The box at a robot's foot where the motor cables branch needs a lid that also carries the 36-pole motor socket. Measured from the box's centre, the rim is 160 x 190 mm outside with M5 threads at 140 x 170 mm, each under a washer 1 mm high that sets how far a 1.5 mm foam gasket is squeezed; the socket stands on the outside, its insert of 33 x 100 mm reaches 14 mm inward, and its M4 screws sit at 32 x 130 mm. Plugging in takes about 180 N, splashes must stay out, and 1,500 are needed a year.

A flat plate is enough here, as the gasket does the sealing and the washers set its squeeze. The plate has to stay flat between four corner screws and hold the socket's M4 threads without nuts, which nobody could reach once the box is closed.

Both ask for thickness. At 4 mm the M4 screws get nearly six turns of thread. The 180 N of the plug, shared by the two strips beside the opening, bends them with only about 23 MPa.

The lid is cut by laser from DC01, 160 x 190 mm with 10 mm corners to match the rim. The opening of 35 x 112 mm passes the insert, and 5.5 mm holes take the M5 screws. After tapping it is tumbled to take off the burrs. Then the earth stud is welded on, and the lid is powder coated with the M4 threads plugged and a cap over the stud that keeps a round of 12 mm at its foot bare.

The socket carries 400 V, and a plain lid would have no sure earth: coat and foam leave its contact with the box to chance, and a loose core could make it live. So an M5 weld stud 12 mm long stands on the inner face, 40 mm to the side of the centre and 21 mm clear of the insert. It earths the lid only once a wire joins it to the robot's earth stud. The designer of the cable set is asked for that wire: 4 mm², with rings for M5 and M8, a toothed washer and a nut for the lid's end, and 400 mm long, which is 100 mm more than its way through the box, so that the nut can be reached with the lid held off.

The part in CadQuery (millimetres):

```python
"""Motor lid."""

import cadquery as cq

CLEARANCE = {3: 3.4, 4: 4.5, 5: 5.5, 6: 6.6, 8: 9, 10: 11, 12: 13.5, 16: 17.5, 24: 25}
BOX_SIZE = (160, 190, 130)
BOX_CORNER = 10
LID_SCREWS = (140, 170)
LID_T = 4
MOTOR_SOCKET = ((35, 112), (32, 130))
MOTOR_THREAD = 4  # M4, tapped right through the lid
LID_EARTH = (5, 12, 40)  # M5 weld stud on the inner face, free of powder: diameter, length, to the side of the centre


def make_motor_lid():
    cut_out, screws = MOTOR_SOCKET
    d, length, aside = LID_EARTH

    opening = (
        cq.Workplane("XY")
        .rect(*cut_out)
        .extrude(LID_T)
        .edges("|Z")
        .fillet(2)
    )
    stud = cq.Workplane("XY").center(aside, 0).circle(d / 2).extrude(-length)

    return (
        cq.Workplane("XY")
        .rect(*BOX_SIZE[:2])
        .extrude(LID_T)
        .edges("|Z")
        .fillet(BOX_CORNER)
        .cut(opening)
        .faces(">Z")
        .workplane(origin=(0, 0, LID_T))
        .rarray(*LID_SCREWS, 2, 2)
        .hole(CLEARANCE[5])
        .faces(">Z")
        .workplane(origin=(0, 0, LID_T))
        .rarray(*screws, 2, 2)
        .hole(MOTOR_THREAD)
        .union(stud)
    )


result = make_motor_lid()
```
